In a servo motor the rear bearing fixes the shaft's axial place, and this piece keeps its outer ring against a lip in the end bracket. Take the ring's front face as datum. The bearing is 19 mm outside and its inner ring, which turns, is 10.2 mm. The bracket's face lies 0.2 mm behind the datum. Two M2 x 10 screws come through the bracket from behind, on a 23.5 mm circle, and their tips reach 1.8 mm ahead of the datum; nobody can reach the front side when they are driven. On the winding's resin in front, two opposite flared nests keep the piece in line until the screws catch; at their floor, 1.7 mm ahead of the datum, they have a radius of 3.6 mm about the screws' axes. The nests begin 13.2 mm from the shaft's axis; inside that, under the screws, the resin lies 3.3 mm ahead of the datum, clear of their tips. The shaft's neck in front is 8 mm. A pull on the shaft brings 24 N. The space is dry and warm, and 30,000 a year are needed.

A flat plate with its own threads answers the blind side, since no nut has to be held, and its ears lie in the nests with 0.1 mm of play until the screws catch. I stamp it from 1.5 mm DC01, tap it, and plate it against rust. That thickness gives an M2 thread 3.75 pitches, and the screws pass right through with 0.3 mm to spare. Each carries only 12 N from the shaft's pull.

The middle is a 21.6 mm disc, which covers the 19 mm ring all round. Its 15 mm bore stays 2.4 mm clear of the turning inner ring. Two ears of 3.5 mm radius carry the threads, blended into the disc with R1. The plate rests on the bearing and not on the bracket, because of the 0.2 mm step, so it clamps the ring even if the bearing is slightly narrow.

The model, in build123d:

```python
"""Bearing retainer. It bears on the outer ring, which stands 0.2 proud of the bracket, so that a bearing less than 0.2 too narrow is still clamped.
z = 0 is the plate's front face, and +z points to the rear; the ring's front face, the brief's datum, lies at z = 1.5."""

import math
from build123d import *

RETAINER_D, RETAINER_BORE, RETAINER_T, RETAINER_PCD, RETAINER_EAR_R = 21.6, 15, 1.5, 23.5, 3.5
RETAINER_ANGLES = (90, 270)


def polar(radius, angle):
    return radius * math.cos(math.radians(angle)), radius * math.sin(math.radians(angle))


def on_circle(pcd, angles):
    return [polar(pcd / 2, angle) for angle in angles]


def retainer_outline():
    with BuildSketch() as sketch:
        Circle(RETAINER_D / 2)
        SlotCenterToCenter(RETAINER_PCD, 2 * RETAINER_EAR_R, rotation=RETAINER_ANGLES[0])
        fillet([v for v in sketch.vertices() if abs(math.hypot(v.X, v.Y) - RETAINER_D / 2) < 0.01 and abs(v.Y) > 1], 1)
    return sketch.sketch


with BuildPart() as retainer:
    extrude(retainer_outline(), amount=RETAINER_T)
    Hole(RETAINER_BORE / 2)
    with Locations(*on_circle(RETAINER_PCD, RETAINER_ANGLES)):
        Hole(1)  # M2

result = retainer.part
```
